Design a small pivot for swinging levers on a pallet machine. The levers are 6 mm steel plates with a 12 mm hole. An M8 screw with a 16 mm washer holds each one to a flat steel face. The lever must stay free when the screw is tight, although it works in sawdust and nobody will oil it.

It swings up to 14 degrees, a few hundred times a day at most. The worst radial load is 388 N. One of the levers is watched by a switch, so none may wander more than 0.5 mm either way along the screw. The same piece also serves as a stop pin in a 13 mm slot. Five go into each machine, 300 a year.

The screw must clamp something other than the lever, so a sleeve slightly longer than the lever's thickness goes between washer and face. At 6.6 mm it leaves the 6 mm plate 0.3 mm of play each way.

Phosphor bronze runs on steel without oil at this pressure: 388 N / (11.8 x 6 mm) = 5.5 MPa. The outside is 11.8 mm, which gives 0.2 mm of play in the hole, enough for a slow lever and fine dust. The bore is 8.2 mm for the M8 screw. Both diameters and the length are turned from bar in one setting.

The thin wall sets a limit. Its cross-section is 57 mm², so 5 kN of screw tension already means 88 MPa. The screw is therefore only snugged and secured with threadlocker, not tightened to its full torque.

CAD program (OpenSCAD, mm):

```openscad
// Trip bush.

$fn = 96;

TRIP_T = 6;
TRIP_BUSH_D = 12;
TRIP_BUSH_PLAY = 0.2;
END_PLAY = 0.3;
BORE = 8.2;

eps = 0.01;

module sleeve(bore, d, length) {
    difference() {
        cylinder(d = d, h = length);
        translate([0, 0, -eps])
            cylinder(d = bore, h = length + 2 * eps);
    }
}

sleeve(BORE, TRIP_BUSH_D - TRIP_BUSH_PLAY, TRIP_T + 2 * END_PLAY);
```
